Design the frame of a chair back that hinges from upright to flat. Datum is the hinge axis.

Two 12 mm hinge pins carry it, held in brackets whose inner faces are 530 mm apart, with a 7 mm spacer at each side. The back pad lies inside the frame. It is 472 mm wide, narrows by 10° on each side from about 183 mm above the hinge, and ends 498 mm above it. Two cross bars behind the pad are welded to the frame.

Laid flat, the frame rests on two blocks 82 mm behind the hinge, with their tops 20 mm below its axis. A 120 kg patient may then sit on the far end, which is 1,180 N. 600 a year.

The far end overhangs the blocks by 428 mm, so each side carries 1,180 x 428 / 2 = 253 N m. That sets the section: S355 tube, 20 mm wide and 30 mm deep with a 2 mm wall, at about 190 MPa. A 20 mm square tube would be near 350 MPa, practically at yield.

The extra depth goes to the rear. The hinge hole is 10 mm from the front face and 20 mm from the back, which is where the blocks are.

One tube follows the pad at a 1.5 mm gap. All four bends share a 70 mm radius, so one bending tool does them. The legs are 495 mm apart on centre, which leaves 0.5 mm beside each spacer, and run 25 mm past the hinge.

The 12 mm hinge holes are reamed in line after the cross bars are welded, because welding pulls the legs.

CAD program (CadQuery, mm):

```python
"""Back hoop."""

from math import radians, tan
import cadquery as cq

HOOP = 20
CORNER = 3
WALL = 2
HINGE_D = 12
HOOP_X, HOOP_H, HOOP_TAIL = 247.5, 510, 25
HOOP_KNEE, HOOP_TAPER, HOOP_R = 183, 10, 70
HOOP_DEEP = 30  # bears a patient who sits on the flat back
HOOP_Z = (HOOP - HOOP_DEEP) / 2
HOOP_TOP_X = HOOP_X - (HOOP_H - HOOP_KNEE) * tan(radians(HOOP_TAPER))


def hoop_corners(start):
    half = [(HOOP_X, start), (HOOP_X, HOOP_KNEE), (HOOP_TOP_X, HOOP_H)]
    return half + [(-x, y) for x, y in reversed(half)]


path = cq.Workplane(
    obj=cq.Wire.makePolygon(
        [cq.Vector(x, y, HOOP_Z) for x, y in hoop_corners(-HOOP_TAIL)]
    ).fillet(HOOP_R)
)


def hoop_bar(inset):
    profile = (
        cq.Sketch()
        .rect(HOOP - 2 * inset, HOOP_DEEP - 2 * inset)
        .vertices()
        .fillet(CORNER - inset)
    )
    return (
        cq.Workplane("XZ", origin=(HOOP_X, -HOOP_TAIL, HOOP_Z))
        .placeSketch(profile)
        .sweep(path)
    )


hinge_hole = cq.Workplane("YZ").circle(HINGE_D / 2).extrude(HOOP_X + HOOP, both=True)

result = hoop_bar(0).cut(hoop_bar(WALL)).cut(hinge_hole)
```
